Ten countersunk M3 screws and an alignment screw hold each wrist seam of a robot arm. They need a cover that also keeps dust and splashes out, and that a fitter can take off and put back by hand.

Measure from the collar's shoulder, z = 0, which is Ø76 outside. The collar is Ø74, and the screw row lies at z = 4.25 with its heads just below the surface. The cover's place ends at z = 7.5, against a loose PTFE ring 1 mm thick, Ø74.2 inside and Ø77 outside. Behind that ring, at z = 8.5, is on three of the four seams the face of the next housing, Ø77. This face turns at up to 180°/s, and the ring must stay pressed against it. On the fourth seam it is the end of the forearm tube, Ø75 with a 0.3 mm chamfer, which stands still against the collar. Axial scatter is a few tenths of a millimetre. Grease and cleaning fluids get on it. 16,000 a year.

A stretched rubber ring needs no fastener and comes off by hand. NBR stands the grease, and compression moulding forms the ring without a joint.

The bore is moulded at Ø72.4, so the band stretches 2.2% on the Ø74 collar and grips it. The body is 2.3 mm thick.

A plain rectangular band would either leave a gap or push hard, depending on the scatter. Each edge therefore has a slanted lip, 2 mm long and 0.9 mm thick. As moulded the band is 8.5 mm wide for a place of 7.5 mm, so each lip folds in by 0.5 mm. One is to seal on the shoulder. The other presses the PTFE ring on the turning face, with about 20 N by estimate for rubber of 50 Shore A, still to be tested. Both edges are the same, so the band cannot go on the wrong way round.

The shoulder is too narrow for its lip. The lip's tip is moulded at Ø74.4 to Ø75, and the stretch onto the collar carries it out by 1.6 mm, to about Ø76 to Ø76.6, where the shoulder ends. The lip can then slip over the edge instead of folding in, and neither seals there nor backs the other lip's push on the ring. The shoulder must be flat out to Ø77, as far as the PTFE ring reaches.

On the fourth seam the tube's Ø75 end has too little face for the PTFE ring. Its flat ends at Ø74.4 and the ring starts at Ø74.2, so the ring would rest on a strip 0.1 mm wide, and the lip would press outside that and could tip it. The tube's designer is therefore asked for a rim of Ø77 at that end, 3 mm long, its face flat to the edge and only deburred. It backs the ring's whole width of 1.4 mm, also under the lip, and the band suits it as it is. Without this rim the seam can't be trusted to seal.

The model, in CadQuery, draws only the band; neither the collar's shoulder, widened to Ø77, nor the tube's rim is in it yet:

```python
"""Small band."""

import cadquery as cq

# small seam
collar, width, slide = 37, 8.5, 1

# band
thick, stretch, squeeze = 2.3, 0.8, 0.5
lip, lip_thick, lean, tip_width, bevel = 2, 0.9, 1, 0.3, 0.6

band_width = width - slide
inner = collar - stretch
outer = inner + thick
root, tip = lip - squeeze, outer - lean
heel = (tip - lip_thick + lean * bevel / lip, bevel - squeeze)
edge = [
    (inner, root),
    (outer - lip_thick, root),
    heel,
    (tip - tip_width, -squeeze),
    (tip, -squeeze),
    (outer, root),
]

body = (
    cq.Workplane("XZ")
    .polyline(edge + [(r, band_width - z) for r, z in reversed(edge)])
    .close()
    .revolve(360, (0, 0), (0, 1))
)

# the inside corners where the lips meet the band
result = (
    body.edges("%CIRCLE")
    .filter(lambda e: abs(e.radius() - (outer - lip_thick)) < 0.01)
    .fillet(0.5)
)
```
